- Two M6 button-head bolts hold a wheel's hanger against the inner face of a hollow aluminium rail. This part goes under their heads, on the rail's outer face.
- Datum: midway between the bolts, at the rail's mid-height. The bolts are 24 mm either side.
- Rail: 25 mm high, 20 mm wide, 2 mm walls. Around each bolt a loose sleeve, just under 10 mm across and 20 mm long, fills a 10 mm hole through both walls.
- Bolt heads are 10.5 mm across. The bolts are 35 mm long and need at least 10 mm of thread in the hanger beyond the rail.
- Pull from the wheel: 105 N a bolt, besides the tightening load.
- Outdoors. 20 a year.

A 10.5 mm head over a 10 mm hole would overlap the rail's wall by only 0.25 mm. It would tighten on the sleeve and leave the wall almost unheld. The strip bridges the hole and presses on sleeve and wall together.

Three millimetres of 5052-H32 is stiff enough for that short bridge, and leaves 35 − 20 − 3 = 12 mm of bolt in the hanger. One strip for both bolts can't turn while they are tightened, as a loose washer would.

It is 24 mm high, so it stays 0.5 mm inside the rail's edges, and 72 mm long, which leaves 12 mm beyond each bolt. The two 6.6 mm holes and the 1 mm corners come straight from the laser; tumbling takes off the burr.

The part in build123d (millimetres):

```python
"""Hanger strip."""

from build123d import *

Z = Vector(0, 0, 1)
CUT = Mode.SUBTRACT
ENDS = SIDES = (1, -1)
CLEAR = {3: 3.4, 4: 4.5, 5: 5.5, 6: 6.6, 8: 9}
HANGER_L = 72
HANGER_BOLT = 24
STRIP_T, STRIP_H = 3, 24


def outline(points, plane=Plane.XY):
    """A polygon of (u, v) corners; a third number rounds that corner."""
    with BuildSketch(plane) as sketch:
        Polygon(*[p[:2] for p in points], align=None)
        for u, v, r in (p for p in points if len(p) > 2):
            fillet(sketch.vertices().sort_by_distance((u, v, 0))[0], r)
    return sketch.sketch


def rounded(u0, u1, v0, v1, r, plane=Plane.XY):
    return outline([(u0, v0, r), (u1, v0, r), (u1, v1, r), (u0, v1, r)], plane)


def rod(d, start, way, length, mode=Mode.ADD):
    with Locations(Plane(start, z_dir=way)):
        Cylinder(d / 2, length, align=(Align.CENTER, Align.CENTER, Align.MIN), mode=mode)


def hole(d, mouth, into, depth):
    rod(d, mouth, into, depth, CUT)


def through(d, point, way):
    hole(d, Vector(point) - way * 600, way, 1200)


length = HANGER_L
half_pitch = HANGER_BOLT
screw = 6

with BuildPart() as part:
    extrude(rounded(-length / 2, length / 2, -STRIP_H / 2, STRIP_H / 2, 1), STRIP_T)
    for e in ENDS:
        through(CLEAR[screw], (e * half_pitch, 0, 0), Z)

result = part.part
```
